- One of three equal gears between a sun and a fixed ring, in the last stage of a small gearhead.
- Sun: 24 teeth. Ring: 72 internal teeth. Both are module 0.5 with a 20 degree pressure angle.
- It turns on a fixed, hardened 4.00 mm pin, 12 mm from the sun's axis.
- Datum: the carrier's face. The pin reaches 8.9 mm out from it, its last 0.3 mm chamfered; a hardened washer closes the space at 10.1 mm.
- At peak torque each of the two meshes pushes with 167 N along the pitch line, so the pin carries 333 N. The load reverses.
- It turns at about 190 rpm on its pin, in grease, for the life of the unit.
- 3,000 are needed a year.

The centre distance fixes the teeth: 2 x 12 / 0.5 - 24 = 24. What remains is the width, the running bore and the steel.

I use nearly all the room, 10 mm of width with 0.05 mm free at each side. The mesh with the sun is the harder one: two 6 mm pitch radii under 167 N give about 790 MPa on the flanks. That calls for a hard skin over a tough core, so the gear is hobbed in 16MnCr5 and then case-hardened.

The bore is reamed to 4 mm and honed after hardening to 4.05 mm. This removes the distortion and leaves a grease gap on the pin. Over the 8.25 mm that really overlap, the average pressure is 333 / (4 x 8.25) = 10 MPa, low enough to run without a bush or needles.

The tooth tips have 0.2 mm chamfers at both ends and the bore 0.3 mm. The tip chamfers miss the flanks and roots, where the hob leaves its burr, so both ends must be brushed before hardening, or that burr scrapes the washer or the carrier.

The part in build123d (millimetres):

```python
"""Output planet. Its washer end lies on z = 0, and the carrier's face at z = 10.05."""

import math
from collections import namedtuple
from functools import cache
from build123d import *

EDGE = 0.3  # usual broken edge and lead-in
Stage = namedtuple("Stage", "module sun planet ring width carrier_t carrier_bore hub_press pin_l")  # hub_press: of the next sun or the output shaft in the carrier
STAGES = INPUT, MIDDLE, OUTPUT = (
    Stage(0.4, 18, 36, 90, 6, 4, 7, 0.03, 9.8),
    Stage(0.5, 18, 27, 72, 7, 5, 9, 0.04, 11.8),
    Stage(0.5, 24, 24, 72, 10, 5, 10, 0.04, 13.8),
)
PRESSURE_ANGLE = 20
BACKLASH = 0.02  # taken off each tooth's thickness
TOOTH_EDGE = 0.2  # chamfer at the ends of the teeth
PLANET_BORE = 4.05  # reamed 4, and honed after hardening to run on the stock pin
UP = (Align.CENTER, Align.CENTER, Align.MIN)


def tip_d(module, teeth):
    return module * (teeth + 2)


def polar(radius, degrees):
    return radius * math.cos(math.radians(degrees)), radius * math.sin(math.radians(degrees))


def boss(d, start, end, mode=Mode.ADD):
    """A cylinder on the z axis."""
    with Locations((0, 0, start)):
        Cylinder(d / 2, end - start, align=UP, mode=mode)


def bore(d, start, end):
    boss(d, start, end, Mode.SUBTRACT)


def rims(builder, *places):
    """The circular edges at these (diameter, z)."""
    circles = builder.edges().filter_by(GeomType.CIRCLE)
    return [e for e in circles if any(abs(2 * e.radius - d) < 1e-4 and abs(e.arc_center.Z - z) < 1e-4 for d, z in places)]


def flank(module, teeth, start, end, thicker, steps=4):
    """Points on the involute of the tooth that stands on +x, from one radius to another."""
    alpha = math.radians(PRESSURE_ANGLE)
    pitch = module * teeth / 2
    base = pitch * math.cos(alpha)
    at_base = (math.pi * module / 2 + thicker) / (2 * pitch) + math.tan(alpha) - alpha
    first, last = (math.sqrt(max((r / base) ** 2 - 1, 0)) for r in (start, end))
    rolls = [first + (last - first) * k / steps for k in range(steps + 1)]
    return [polar(base * math.hypot(1, t), math.degrees(at_base - t + math.atan(t))) for t in rolls]


@cache
def toothed(module, teeth, root, tip, thicker):
    """A disc with involute teeth, the first on +x."""
    side = flank(module, teeth, root, tip, thicker)
    other = [(x, -y) for x, y in side]
    foot = [tuple(v * (root - module) / math.hypot(*p) for v in p) for p in (side[0], other[0])]
    with BuildSketch() as tooth:
        with BuildLine():
            Spline(*side)
            ThreePointArc(side[-1], (tip, 0), other[-1])
            Spline(*other)
            Polyline(side[0], *foot, other[0])
        make_face()
    with BuildSketch() as wheel:
        Circle(root)
        with PolarLocations(0, teeth):
            add(tooth.sketch)
    return wheel.sketch


def outer_teeth(module, teeth):
    """What the hob leaves standing; the blank gives the tips."""
    pitch = module * teeth / 2
    return toothed(module, teeth, pitch - 1.25 * module, pitch + 1.1 * module, -BACKLASH)


module = OUTPUT.module
teeth = OUTPUT.planet
width = OUTPUT.width
hole = PLANET_BORE

tip = tip_d(module, teeth)
with BuildPart() as gear:
    boss(tip, 0, width)
    bore(hole, 0, width)
    chamfer(rims(gear, (tip, 0), (tip, width)), TOOTH_EDGE)
    chamfer(rims(gear, (hole, 0), (hole, width)), EDGE)
    extrude(outer_teeth(module, teeth), width, mode=Mode.INTERSECT)

result = gear.part
```
